A screen flap hangs in the side of a kiosk's torso on two friction hinges. This rail under the roof holds them, and gives three roof stiffeners something to end on. Datum: the hinges' pivot; x outward, y to the rear, z up.

1. Room: the roof's underside is at z = 35.3 mm. A thin wall stands outboard, its inner face at x = -20.8. The torso's front frame ends at y = -149.5, and its rear wall begins at y = 143. The rail is welded to all four.
2. Hinge tongues, 36 wide, come in at y = ±88 with their upper faces at z = 1.5, and reach x = -44. M4 screws come up through them at x = -37.5, 10 mm either side of each middle.
3. The stiffeners arrive from inboard at y = -103, -49 and 103, and are cut to suit.
4. A screw's end reaches y = -147.5 at x = -22.5, z = 10.5. Leads pass at y = 44, z = 5, through a grommet in a 22 mm hole in the thin wall; its lip is 27 mm across and stands 2 mm inboard of the wall.
5. Loads: 2 N m from each hinge, and half of a 250 N lean on the roof.
6. 600 a year.

Hinges below and roof above ask for a channel: one flange for each, and a web between. I fold it from 3 mm S235, 33.8 mm high. The lower flange is 26 mm wide, so the screws sit 9 mm from its edge. The upper one is 22. A gooseneck punch clears the first flange while the second is bent.

At the front hinge the lower flange is 52 mm long, so 2 N m bends it at the web with 2,000 / (52 x 3² / 6) = 26 MPa. Four 5.4 mm holes take pressed-in M4 nuts, because the screws can only be driven from below.

Between the hinges and at the front end I cut the lower flange and the web away up to z = 20, for the leads and the screw's end. The upper flange and 15 mm of web run through, 292 mm long, and carry the roof.

CAD program (CadQuery, mm):

```python
"""Hinge rail. A channel under the roof, behind the well; the hinges are screwed up against its lower flange. Origin on the flap's pivot."""

import cadquery as cq

SLIM = 0.8
THIN = 1.2
THICK = 1.5
STOUT = 2
PLATE = 3
CHASSIS_T = STOUT  # the torso's rear wall
FRONT_T = THICK
WRAP_T = THIN
WELL_T = SLIM
SEAM = 0.1  # fit-up gap at a weld
CLINCH = {3: (4.2, 6.3, 1.5), 4: (5.4, 7.9, 2), 5: (6.4, 8.7, 2), 6: (8.7, 11, 4)}  # hole, body, height

TORSO_HALF = 150
TORSO_DEPTH = 300
TORSO_H = 265
CHEST = 4
FLAP_FACE = 7.5
FLAP_DEPTH = 24.5
FLAP_PIVOT = (TORSO_HALF - FLAP_FACE, 155, 228.5)
BUMPER_H = 3
WELL_FACE = FLAP_FACE - FLAP_DEPTH - BUMPER_H  # the closed well behind the flap
WELL_BACK = WELL_FACE - WELL_T
FLAP_HINGES = (-88, 88)
HINGE_FOOT = 3
RAIL_FLANGES = (22, 26)  # upper and lower
RAIL_CUT, RAIL_CUTS = (128, 20), (-180, 0)  # length and top of the gaps for the chest's screw and the screen's leads
HINGE_SCREWS = [(-37.5, -10), (-37.5, 10)]
RAIL_SCREWS = [(x, y + hinge) for hinge in FLAP_HINGES for x, y in HINGE_SCREWS]

roof, start, end = TORSO_H - WRAP_T - FLAP_PIVOT[2], CHEST + FRONT_T + SEAM, TORSO_DEPTH - CHASSIS_T - SEAM
foot = HINGE_FOOT / 2
section = [
    (WELL_BACK - RAIL_FLANGES[1], foot),
    (WELL_BACK, foot),
    (WELL_BACK, roof),
    (WELL_BACK - RAIL_FLANGES[0], roof),
    (WELL_BACK - RAIL_FLANGES[0], roof - PLATE),
    (WELL_BACK - PLATE, roof - PLATE),
    (WELL_BACK - PLATE, foot + PLATE),
    (WELL_BACK - RAIL_FLANGES[1], foot + PLATE),
]

# the bends: inside radius first, then outside
rail = (
    cq.Workplane("XZ", origin=(0, end - FLAP_PIVOT[1], 0))
    .polyline(section)
    .close()
    .extrude(end - start)
    .edges("|Y")
    .edges(">>X[-2]")
    .fillet(PLATE)
    .edges("|Y")
    .edges(">X")
    .fillet(2 * PLATE)
)

windows = (
    cq.Workplane("YZ", origin=(WELL_BACK - RAIL_FLANGES[1], 0, 0))
    .pushPoints([(y, 0) for y in RAIL_CUTS])
    .rect(RAIL_CUT[0], 2 * RAIL_CUT[1])
    .extrude(2 * RAIL_FLANGES[1])
    .edges("|X")
    .fillet(4)
)

holes = (
    cq.Workplane("XY")
    .pushPoints(RAIL_SCREWS)
    .circle(CLINCH[4][0] / 2)
    .extrude(2 * HINGE_FOOT)
)

result = rail.cut(windows).cut(holes)
```
